The right foot of a small humanoid must hold the whole robot, 29 N with its load, while the other leg swings. Its datum is the floor point under the ankle, whose axes cross 27 mm above. The ankle's bracket stands on the foot with a flat base 22 mm wide, 25.5 mm below those axes, from 19 ahead to 14 behind. Four M2 threads in that base lie 6 mm either side, at 14 ahead and 9 behind. The left ankle is 62 mm away, so this foot must stay within 31 mm on its inner side. The ankle servo gives 2.5 N m in pitch and in roll. The robot walks on smooth indoor floors, and nothing may stand out underneath. 1,000 a year.

The foot should be no longer than the ankle can use. Standing on the toe edge, 66 mm ahead, takes 29 N x 66 mm = 1.9 N m of the servo's 2.5. The heel is 54 mm behind. The outer side reaches 46 mm, and the inner only 23, which keeps 8 mm to the robot's middle.

It is 1.5 mm 5052-H32, laser-cut and bent. The distance from the ankle base to the floor fixes that thickness. Two openings in line with the bracket lighten the sole. At the front one 41 mm of flat width remains, and 6 x 29 x 37/(41 x 1.5²) = 70 MPa even without the rim.

A rim 6.5 mm high stiffens toe, heel and inner edge, and the outer wall rises to 16. The two heel corners have no rim.

The screws are countersunk from below, so the sole lies flat.

The part in build123d (millimetres):

```python
"""Foot right. The origin is where the ankle's axes cross, 27 above the floor: x to the robot's left, y backward, z up."""

import math
from build123d import *

T, FORK_T = 1.5, 2  # the foot's sheet; the ankle bracket's, used here only as a depth that takes the screw holes right through the sole
R = T  # inside bend radius: one thickness
B = R + T  # from a flange's outside to the start of its bend
M2_SINK = 4.4
SINK_HOLE = 2.4
CHEEK_R = 11
ANKLE_Z = 27
FOOT_IN, FOOT_OUT, FOOT_TOE, FOOT_HEEL, FOOT_CORNER, FOOT_RIM = 23, 46, 66, 54, 7, 3.5
RIM_GAP = 0.4  # open corners of the rim
SOLE_SCREWS = [(x, y) for x in (-6, 6) for y in (-14, 9)]
X = Vector(1, 0, 0)
Z = Vector(0, 0, 1)


def level(z):
    """A wall from z to z + T, drawn in x and y."""
    return Plane.XY.offset(z)


def side(x):
    """A wall from x to x + T, drawn in y and z."""
    return Plane.YZ.offset(x)


def profile(*corners, mode=Mode.ADD):
    """A polygon; a corner's third number is its radius."""
    if sum(a[0] * b[1] - b[0] * a[1] for a, b in zip(corners, corners[1:] + corners[:1])) < 0:
        corners = corners[::-1]
    with BuildSketch(mode=Mode.PRIVATE) as shape:
        Polygon(*[c[:2] for c in corners], align=None)
        for x, y, radius in (c for c in corners if len(c) == 3):
            fillet(shape.vertices().sort_by_distance((x, y, 0))[0], radius)
    add(shape.sketch, mode=mode)


def both(*corners):
    """The corners of a right half, then those of its mirror image."""
    return (*corners, *((-c[0], *c[1:]) for c in reversed(corners)))


def slot(a, b, width):
    """A slot between the centres a and b."""
    SlotCenterPoint((Vector(a) + Vector(b)) / 2, b, width, mode=Mode.SUBTRACT)


def countersink(plane, points):
    """Holes and seats for M2 countersunk screws in the face that looks along the plane's normal."""
    with Locations(*[plane.location * Pos(*p) for p in points]):
        Hole(SINK_HOLE / 2, FORK_T)
        Cone(SINK_HOLE / 2, M2_SINK / 2, (M2_SINK - SINK_HOLE) / 2, align=(Align.CENTER, Align.CENTER, Align.MAX), mode=Mode.SUBTRACT)


def bend(wall, a, b, angle, t=T):
    """Bends the edge a to b (metal on its left) toward the wall's normal, or away if negative.
    Gives the flange's plane: y runs up it from the middle of the bend's end."""
    a, b, normal = wall.from_local_coords(a), wall.from_local_coords(b), wall.z_dir
    along = (a - b).normalized()
    hinge = Axis(a + normal * (2 * t if angle > 0 else -t), along if angle > 0 else -along)
    revolve(Face(Wire.make_polygon([a, b, b + normal * t, a + normal * t])), hinge, abs(angle))
    middle = hinge.position + ((a + b) / 2 - hinge.position).rotate(Axis((0, 0, 0), hinge.direction), abs(angle))
    return Plane(middle, along, normal.rotate(Axis((0, 0, 0), hinge.direction), abs(angle)))


def short_of(a, b, gap):
    """The edge a to b, less a gap at each end."""
    step = (Vector(b) - Vector(a)).normalized() * gap
    return tuple(Vector(a) + step)[:2], tuple(Vector(b) - step)[:2]


def lip(wall, a, b, angle, height, corner=1.5, t=T):
    """A plain flange with round corners."""
    half = math.dist(a, b) / 2
    with BuildSketch(bend(wall, a, b, angle, t)) as flange:
        profile(*both((half, 0), (half, height, corner)))
    extrude(flange.sketch, t)


def make_foot_left():
    sole, cut = level(-ANKLE_Z), FOOT_CORNER
    inner, outer, toe, heel = B - FOOT_IN, FOOT_OUT - B, B - FOOT_TOE, FOOT_HEEL - B
    corners = [(outer, heel - cut), (outer - cut, heel), (inner + cut, heel), (inner, heel - cut), (inner, toe + cut), (inner + cut, toe),
               (outer - cut, toe), (outer, toe + cut)]
    root = B - ANKLE_Z
    with BuildPart() as foot:
        with BuildSketch(sole):
            profile(*corners)
            profile(*both((CHEEK_R, -29, 1), (CHEEK_R, -57, 8)), mode=Mode.SUBTRACT)
            profile(*both((CHEEK_R, 24, 1), (CHEEK_R, 46, 8)), mode=Mode.SUBTRACT)
        extrude(amount=T)
        countersink(Plane(sole.origin, -X, -Z), SOLE_SCREWS)
        for k in (1, 3, 4, 5, 6):
            lip(sole, *short_of(corners[k], corners[k + 1], RIM_GAP), 90, FOOT_RIM, corner=1)
        bend(sole, corners[-1], corners[0], 90)
        with BuildSketch(side(FOOT_OUT - T)):
            profile((toe + cut, root), (heel - cut, root), (heel - cut, root + 4.5, 2), (22, root + 13, 2), (14, root + 13, 2), (11, root + 11.5, 2),
                    (-23, root + 11.5, 2), (-26, root + 13, 2), (-34, root + 13, 2), (toe + cut, root + 4, 2))
            slot((-29, root + 6.5), (10, root + 6.5), 4)
        extrude(amount=T)
    return foot.part


with BuildPart() as foot:
    mirror(make_foot_left(), Plane.YZ)

result = foot.part
```
